Cables and a moving link run inside a robot's upper arm, and this cover closes its underside. From the shoulder axis, the arm is a drum of 64 mm radius that blends with a 10 mm radius into a beam whose lower face starts 45 mm from the axis and closes by 1.15° towards the elbow; it is 104 mm wide with 2 mm rounded edges, and has M3 threads 66 and 156 mm along the beam, 38 mm to each side, and on the drum 81° round from the beam face, 42 mm to each side. A harness 5.6 mm thick sweeps the drum from 28° to 90°, about 13 mm off centre, on the right as seen from shoulder to elbow, and the folded forearm's face runs from 211 mm along and 16 mm above the axis to 188 mm along and 52 mm below; a finger needs 25 mm there. The yearly number is 1,000.

A finger must not be caught between this cover and the folding forearm, so the cover ends early. Its straight part stops 159 mm from the shoulder and turns into the arm with a 3 mm inside radius and a 16 mm upstand. The rounded corner stays 27 mm from the forearm's face and offers it no cut edge. The fold is 72 mm wide, for a forearm of 68 mm; to each side of it, 14 mm of sheet end in a brushed cut edge that lies flat on the arm.

The sheet is 1 mm 5052-H32, laser cut, brushed along its edges, folded, rolled to the drum and painted. That needs no press tool at this volume. It is 100 mm wide, which keeps it on the flat between the arm's rounded edges.

A step carries the sheet from beam to drum, where it wraps 130° and ends 90° round from the beam face. The harness slot is 10 mm wide and open at the end, so edging can be pushed on; 1 mm of edging on each side leaves 8 mm for the 5.6 mm harness. Six M3 screws hold the cover.

CAD program (FreeCAD, mm):

```python
"""Arm lower cover, drawn upside down: the origin is on the shoulder axis, z points out of the arm's underside,
the beam's lower face lies level, the elbow is towards -x and the arm's right side towards -y."""

import math
import FreeCAD as App
import Part
from FreeCAD import Vector

ORIGIN = Vector(0, 0, 0)
UP = Vector(0, 0, 1)


def corners(dx, dy, x=0, y=0):
    return [(x + i * dx / 2, y + j * dy / 2) for i, j in ((-1, -1), (1, -1), (1, 1), (-1, 1))]


DRUM_R = 64
ARM_R = 45
ARM_BLEND = 10
SHEET_T = 1
ARM_COVER_W = 100
ARM_COVER_SLOT = (-18, -8)
LOW_WRAP = (159, 90, 81, 28, ((-90, 3), 16))
length, end, screws, slot, lip = LOW_WRAP  # length from the drum's axis to the fold, then angles round the drum; lip: the fold at the elbow end
ARM_COVER_SCREWS, DRUM_SCREW_Y, ARM_COVER_LIP_W = corners(90, 76, -111), 42, 72


def drill(shape, places, out, z, d, depth):
    """Cuts holes into the shape, from the height z along the direction out."""
    holes = [Part.makeCylinder(d / 2, depth + 0.2, Vector(x, y, 0) + out * (z - depth), out) for x, y in places]
    return shape.cut(holes)


def strip(start, legs, t, width):
    """Bent sheet that sets off along +x; a leg is a length, or (angle, inner radius) with + bending up."""
    at, way, low, high = Vector(start[0], -width / 2, start[1]), Vector(1, 0, 0), [], []

    def left(v):
        return Vector(-v.z, 0, v.x)

    def turn(v, angle):
        return App.Rotation(Vector(0, -1, 0), angle).multVec(v)

    ends = [Part.makeLine(at, at + left(way) * t)]
    for leg in legs:
        if isinstance(leg, tuple):
            angle, r = leg
            centre = at + left(way) * (r + t if angle > 0 else -r)
            for edges, p in ((low, at), (high, at + left(way) * t)):
                edges.append(Part.Arc(*[centre + turn(p - centre, angle * f) for f in (0, 0.5, 1)]).toShape())
            at, way = centre + turn(at - centre, angle), turn(way, angle)
        else:
            for edges, p in ((low, at), (high, at + left(way) * t)):
                edges.append(Part.makeLine(p, p + way * leg))
            at = at + way * leg
    ends.append(Part.makeLine(at, at + left(way) * t))
    profile = Part.Wire(Part.sortEdges(ends + low + high)[0])
    return Part.Face(profile).extrude(Vector(0, width, 0))


def arm_cover_legs(length, end):
    step, reach = 2 * SHEET_T, DRUM_R + ARM_BLEND + SHEET_T
    a = math.acos((ARM_R + ARM_BLEND + SHEET_T) / math.hypot(reach, step)) - math.atan(step / reach)
    return [length - reach * math.sin(a) - step * math.cos(a), (math.degrees(a), ARM_BLEND), step, (-math.degrees(a) - end, DRUM_R)]


def wrap_slot(shape, y0, y1, angle, r):
    """Cuts a slot round a rolled end, from this angle past the top to its edge."""
    box = Part.makeBox(2 * r, y1 - y0, 4 * r, Vector(0, y0, -2 * r))
    return shape.cut(box.rotated(ORIGIN, Vector(0, 1, 0), angle))


cover = strip((-length, ARM_R), arm_cover_legs(length, end), SHEET_T, ARM_COVER_W)
fold = strip((length, ARM_R), lip, SHEET_T, ARM_COVER_LIP_W).rotated(ORIGIN, UP, 180)
cover = cover.fuse(fold).removeSplitter()
cover = wrap_slot(cover, *ARM_COVER_SLOT, slot, DRUM_R)  # way for the harness

cover = drill(cover, ARM_COVER_SCREWS, UP, ARM_R + SHEET_T, 3.4, 1.5)
drum_out = Vector(math.sin(math.radians(screws)), 0, math.cos(math.radians(screws)))
cover = drill(cover, [(0, -DRUM_SCREW_Y), (0, DRUM_SCREW_Y)], drum_out, DRUM_R + SHEET_T, 3.4, 1.5)

result = cover
Part.show(result)
```
